Please design the lid over the drone's power distribution board. It carries 180 A at peak with no fuse ahead of it, so nothing loose may touch it and the lid mustn't feed a fire.

Take the board's centre and underside as datum. The board is 96 mm across and 2 mm thick. It lies on an insulating tray whose rim is at z = 0, about 102 mm outside and 99 mm inside. Four 3.2 mm holes on a 26 mm radius, at 45° and every 90°, run through deck, tray and board; 8 mm of a 2.9 mm thread-forming screw stands above the board there.

Eight sockets, 9 x 9 mm, lie on the board with their mouths at radius 51 mm, at 22.5° and every 45°. Midway between them, signal plugs up to 10 mm wide and 6.5 mm high leave outward. Two connectors are used from above: a latched plug of 33 x 9 mm at (0, -27) and a socket of 16 x 8 mm at (0, 24). The next plate above is at z = 33. 4,000 a year.

An unfused 180 A board calls for an insulating, self-extinguishing lid, so it is moulded in flame-rated PC-ABS. The wall is 1.6 mm, with 1° of draft.

The outside is 102 mm across, to stand on the tray's rim. At 16 mm high it leaves 14.4 mm inside, over sockets that reach 11 mm. Four posts come down to the board at z = 2 and take the thread-forming screws in tapered pilots of 2.3 to 2.5 mm. The same screws therefore clamp lid, board and tray to the deck.

All sixteen side openings are notches open at the rim. The lid drops over the sockets after they are soldered, and the mould forms the notches without side slides. Power notches are 9.6 mm wide at the top, 0.3 mm clear of a socket on each side; signal notches are 11 mm. Two windows in the roof, 34 x 10 and 18 x 10 mm, let the upper connectors be used with the lid on.

The model, in build123d:

```python
"""Hub cover."""

import math
from build123d import *

def sin(degrees):
    return math.sin(math.radians(degrees))


def cos(degrees):
    return math.cos(math.radians(degrees))


def tan(degrees):
    return math.tan(math.radians(degrees))


def polar(radius, degrees):
    return radius * cos(degrees), radius * sin(degrees)


DRAFT = 1
ARMS = 8
FIRST_ARM = -112.5
ARM_STEP = 360 / ARMS
HUB_D = 102
HUB_WALL = 1.6
HUB_COVER_H = 16
HUB_BOARD_T = 2
HUB_SCREWS = [polar(26, 45 + 90 * k) for k in range(4)]
HUB_INPUT_Y = -27
HUB_XT60_Y = 24
SOCKET_W = 9
UP = (Align.CENTER, Align.CENTER, Align.MIN)


def outline(corners, plane=Plane.XY):
    """A polygon of (x, y) or (x, y, corner radius)."""
    with BuildSketch(plane) as sketch:
        Polygon(*[c[:2] for c in corners], align=None)
        for c in corners:
            if len(c) > 2:
                fillet(sketch.vertices().sort_by_distance((c[0], c[1], 0))[0], c[2])
    return sketch.sketch


def section(corners):
    """Half a turned section, as (radius, height)."""
    return outline(corners, Plane.XZ)


def both_sides(corners):
    """The corners and their mirror images across x = 0."""
    return [*corners, *[(-c[0], *c[1:]) for c in reversed(corners)]]


def hub_notches():
    """The notches in the cover's wall, for the arms' power plugs and signal plugs in turn."""
    notch = lambda half, high: outline(both_sides([(half + 0.4, 0), (half, high, 1)]), Plane.YZ.offset(HUB_D / 2 - 5))
    with BuildPart() as notches:
        for k in range(ARMS):
            extrude(notch(SOCKET_W / 2 + 0.3, HUB_BOARD_T + SOCKET_W + 0.4).rotate(Axis.Z, FIRST_ARM + k * ARM_STEP), 6)
            extrude(notch(5.5, HUB_BOARD_T + 7).rotate(Axis.Z, k * ARM_STEP), 6)
    return notches.part


r, w, h = HUB_D / 2, HUB_WALL, HUB_COVER_H
lean = h * tan(DRAFT)
with BuildPart() as cover:
    revolve(section([(0, h - w), (r - w - lean, h - w, 1), (r - w, 0), (r, 0), (r - lean, h, 2.5), (0, h)]))
    with Locations(*[(x, y, HUB_BOARD_T) for x, y in HUB_SCREWS]):
        Cone(2.8, 3, h - w - HUB_BOARD_T, align=UP)
        Cone(1.25, 1.15, h - w - HUB_BOARD_T - 1, align=UP, mode=Mode.SUBTRACT)
    add(hub_notches(), mode=Mode.SUBTRACT)
    with BuildSketch(Plane.XY.offset(h)):
        with Locations((0, HUB_INPUT_Y)):
            RectangleRounded(34, 10, 2.5)  # for the flight controller's plug and its latch
        with Locations((0, HUB_XT60_Y)):
            RectangleRounded(18, 10, 1.5)
    extrude(amount=-w, mode=Mode.SUBTRACT)

result = cover.part
```
